- The visible arm of a wall light in a 1910 to 1940 ship's style, between base and tilting head.
- Datum: the face toward the base, and the axis. Length 90 to 110 mm.
- Base end: seats on a flat 34 mm across. A toothed washer, 18 mm across and 1 mm thick, lies inside this joint and must not hold it open.
- Far end: a collar with a flat boss 24 mm across.
- A 10 mm tube runs through and clamps the stack with at least 780 N.
- Two spring pins, 2.5 × 12 mm, are driven in and key the neighbours: one at 11.2 mm radius in the base end, 5.5 mm deep, and one at 7.3 mm radius in the far end, 4 mm deep. Both on the same side.
- Load: 50 N sideways, 248 mm from the datum, and 5.2 N m of twist.
- Polished, indoors; 1,000 a year.

A long turned shape with a lobed ornament suits a sand casting in brass CC754S. The round parts are turned, the bore is drilled from both ends, and the petals are finished by hand before polishing and lacquering.

The stem is 99 mm long. From the base come a 35 mm foot, a cove, a collar of four petals 49 mm across, a pear and a slim neck. The neck is the weakest place: 14 mm outside and 10.5 mm bored, a wall of 1.75 mm. Its modulus is 184 mm³, and the load acts 178 mm away, so 50 × 178 / 184 = 48 MPa. Cast brass carries that even without help from the tube.

The foot has a recess 18.5 mm across and 1 mm deep, so the washer bites while the foot still seats on its rim. The pin holes are 2.5 mm for a driven fit and run 0.5 mm deeper than the pins. The petals stand at 45° to the line of the pins.

CAD program (CadQuery, mm):

```python
"""Stem."""

import math

import cadquery as cq

TUBE_HOLE = 10.5
PIN_D = 2.5
PIN_RUN = 0.5
FOOT_PIN_R = 11.2
FOOT_PIN_GRIP = 5.5
TOP_PIN_R = 7.3
TOP_PIN_GRIP = 4
LOCK_T = 1
LOCK_SEAT_D = 18.5
STEM_L, PETALS, PETAL_AT, PETAL_T, PETAL_R, PETAL_W, PETAL_ROOT_R, PETAL_BLEND, PETAL_EDGE = 99, 4, 35.5, 12, 24.5, 14.5, 16.8, 3, 1.2
PETAL_BACK, PETAL_FRONT, PETAL_TURN = PETAL_AT - PETAL_T / 2, PETAL_AT + PETAL_T / 2, math.radians(45)
FOOT_PIN = (FOOT_PIN_R * math.sin(PETAL_TURN), FOOT_PIN_R * math.cos(PETAL_TURN))
TOP_PIN = (TOP_PIN_R * math.sin(PETAL_TURN), TOP_PIN_R * math.cos(PETAL_TURN))
FOOT = [(0, 0), (17.5, 0, 0.8), (17.5, 3.6, 2.2), (13.3, 3.6), (13.3, 6.4), (7.8, 12, 8), (7.8, 22, 7), (13.5, PETAL_BACK), (0, PETAL_BACK)]
PETAL_BEAD = [(0, PETAL_BACK), (15, PETAL_BACK), (PETAL_R, PETAL_BACK + 0.4, 5.7), (PETAL_R, PETAL_FRONT - 0.4, 5.7), (15, PETAL_FRONT), (0, PETAL_FRONT)]
PEAR = [(0, PETAL_FRONT - 2), (16, PETAL_FRONT - 2), (16, 46.5, 3), (7, 64.5, 25),
        (7, 84, 20), (10, 95, 3), (10, STEM_L), (0, STEM_L)]


def profile(corners):
    """A line through the corners, rounded where they give a radius."""
    points = [c[:2] for c in corners]
    sketch = cq.Sketch().polygon(points + points[:1])
    for corner in corners:
        if len(corner) > 2:
            x, y, radius = corner
            sketch = sketch.reset().vertices(cq.selectors.NearestToPointSelector((x, y, 0))).fillet(radius)
    return sketch.reset()


def turned(corners):
    return cq.Workplane("XZ").placeSketch(profile(corners)).revolve(360, (0, 0, 0), (0, 1, 0))


def petal_collar():
    """A round bead, hollowed out between four tapering petals."""
    plan = (
        cq.Sketch()
        .circle(PETAL_ROOT_R)
        .parray(PETAL_ROOT_R, 0, 360, PETALS)
        .trapezoid(PETAL_W, 20, 84, angle=-90)
        .reset()
        .clean()
        .vertices(cq.selectors.BoxSelector((-PETAL_R, -PETAL_R, -1), (PETAL_R, PETAL_R, 1)))
        .fillet(PETAL_BLEND)
        .reset()
    )
    petals = cq.Workplane("XY", origin=(0, 0, PETAL_AT)).placeSketch(plan).extrude(PETAL_T, both=True)
    return (
        turned(PETAL_BEAD)
        .intersect(petals)
        .faces()
        .filter(lambda f: f.geomType() in ("PLANE", "CYLINDER") and f.BoundingBox().zlen > PETAL_T / 2)
        .edges()
        .filter(lambda e: not (e.geomType() == "LINE" and e.BoundingBox().zlen > PETAL_T / 2))
        .fillet(PETAL_EDGE)
    )


stem = turned(FOOT).union(petal_collar()).union(turned(PEAR))
stem = stem.faces("<Z").workplane(origin=(0, 0, 0)).cboreHole(TUBE_HOLE, LOCK_SEAT_D, LOCK_T)

foot_pin = cq.Workplane("XY").moveTo(*FOOT_PIN).circle(PIN_D / 2).extrude(FOOT_PIN_GRIP + PIN_RUN)
top_pin = (
    cq.Workplane("XY", origin=(0, 0, STEM_L))
    .moveTo(*TOP_PIN)
    .circle(PIN_D / 2)
    .extrude(-(TOP_PIN_GRIP + PIN_RUN))
)

result = stem.cut(foot_pin).cut(top_pin)
```
